Twelve separately wound teeth form the stator of a servo motor. Each is a 30 mm long pack of sheets; this is the sheet. Datum: motor axis and the tooth's centreline.
- Rotor: 34 mm across, ten poles, 3000 rpm rated and up to 8000 rpm; mechanical gap 0.5 mm.
- Housing: bore 71.93 mm, shrunk onto the closed ring with 0.07 mm interference.
- Neighbouring teeth: at 30° pitch; they must find each other when pushed together.
- Coil: 140 turns of 0.425 mm wire, 19.5 to 30 mm from the axis, up to 4.2 mm thick on each side.
- Insulator pegs, up to 1.14 mm thick, at 31.5 mm, 2 mm either side of the centreline.
- Ring peg, up to 1.54 mm thick, at 33.6 mm on the centreline.
- Packs leave the press in one piece.
- 14.4 million sheets a year.

Ten poles at 3000 rpm mean 250 Hz, which 0.5 mm varnished M400-50A bears with moderate loss. At 8000 rpm it is 667 Hz and, at the same flux, about three to seven times the loss, so that speed is for short spells only. Blanking on a fast press is the only sensible way to 14.4 million.

The sheet spans 30° from radius 17.5 to 36. The tooth is 6 wide and its shoe 7.6, which leaves a 1.5 mm mouth between neighbours.

The peg holes sit in the yoke, behind the tooth. The yoke is 5.5 deep on the centreline and 4.4 at the joints; beside the 1.6 ring hole 3.9 remains. All three are more than the 3 that half the tooth's flux needs. The two insulator holes narrow the flux's way from the tooth into the yoke, though: 2.8 between them and 0.9 outside each leave 4.7 of the tooth's 6. The magnets link 0.101 Wb with the four coils of a phase, about 0.19 mWb a tooth. That is 1.1 T in the tooth and 1.4 T at the holes, which M400-50A still carries.

One side has a shallow V-groove and the other a matching tongue, 0.9 deep. The teeth line up with them, and the shrink fit presses the joints shut.

Two half-sheared pegs of 1.6 mm on the centreline, at 23 and 28, lock the pack. With pegs on every sheet they would also lock each pack to the next. The die therefore pierces one sheet in sixty right through, with 1.6 mm holes in place of its pegs. It is the end sheet on the side to which the pegs point: its holes grip its neighbour's pegs, and it has none to reach into the next pack. The holes leave 4.4 of the tooth's 6 in that one sheet, which at 1.44 T is slightly worse than the 1.35 T at the insulator holes, but M400-50A still carries it. The program builds both sheets; its result is the one with pegs, of which a pack has 59.

CAD program (CadQuery, mm):

```python
"""Tooth lamination."""

from math import cos, radians, sin, tan
import cadquery as cq

TEETH = 12
PITCH = 360 / TEETH
SHEET = 0.5
STATOR_D, BORE_D = 72, 35
TOOTH_W, SHOE_W, SHOE_X, SHOE_SLOPE, YOKE_X = 6, 7.6, 19.1, 30, 30.5
TONGUE = 0.9
LOCK_D, LOCK_H, LOCK_GRIP = 1.6, 0.25, 0.02     # the half-sheared pegs by which the die locks each sheet into the last
TOOTH_LOCK_X = (23, 28)
PEG_R = 33.6
PEG_D = 1.6
CAP_PEGS, CAP_PEG_D = [(31.5, 2), (31.5, -2)], 1.2


def polar(r, angle):
    return r * cos(radians(angle)), r * sin(radians(angle))


def lean(depth, angle):
    return depth * tan(radians(angle))


TOOTH_LOCK_PLACES = [(x, 0) for x in TOOTH_LOCK_X]


def tooth_outline():
    """Corners (x, y, radius) of a tooth's lamination, from the shoe's tip to the yoke's back, with a groove on one side and a tongue on the other."""
    inner, outer, half = YOKE_X / cos(radians(PITCH / 2)), STATOR_D / 2, PITCH / 2
    tip = ((BORE_D / 2) ** 2 - (SHOE_W / 2) ** 2) ** 0.5
    sides = []
    for side in (1, -1):
        vee = cq.Vector(*polar((inner + outer) / 2, side * half)) + cq.Vector(*polar(TONGUE, side * half - 90))
        sides.append([(tip, side * SHOE_W / 2, 0), (SHOE_X - lean((SHOE_W - TOOTH_W) / 2, SHOE_SLOPE), side * SHOE_W / 2, 0),
                      (SHOE_X, side * TOOTH_W / 2, 0.3), (YOKE_X, side * TOOTH_W / 2, 0.3),
                      (*polar(inner, side * half), 0), (*polar(inner + 0.6, side * half), 0), (vee.x, vee.y, 0), (*polar(outer - 0.6, side * half), 0), (*polar(outer, side * half), 0)])
    return sides


def tooth_sheet():
    upper, lower = tooth_outline()
    sheet = (
        cq.Workplane("XY")
        .polyline([p[:2] for p in upper])
        .threePointArc((STATOR_D / 2, 0), lower[-1][:2])
        .polyline([p[:2] for p in lower[-2::-1]], includeCurrent=True)
        .threePointArc((BORE_D / 2, 0), upper[0][:2])
        .close()
        .extrude(SHEET)
    )
    for x, y, radius in upper + lower:
        if radius:
            sheet = sheet.edges(cq.selectors.NearestToPointSelector((x, y, SHEET / 2))).fillet(radius)
    peg_hole = cq.Workplane("XY").center(PEG_R, 0).circle(PEG_D / 2).extrude(SHEET)
    cap_peg_holes = cq.Workplane("XY").pushPoints(CAP_PEGS).circle(CAP_PEG_D / 2).extrude(SHEET)
    return sheet.cut(peg_hole).cut(cap_peg_holes)


locks = TOOTH_LOCK_PLACES

lamination = (
    tooth_sheet()
    .cut(cq.Workplane("XY").pushPoints(locks).circle(LOCK_D / 2).extrude(LOCK_H))
    .union(cq.Workplane("XY", origin=(0, 0, SHEET)).pushPoints(locks).circle((LOCK_D + LOCK_GRIP) / 2).extrude(LOCK_H))
)

result = lamination
```
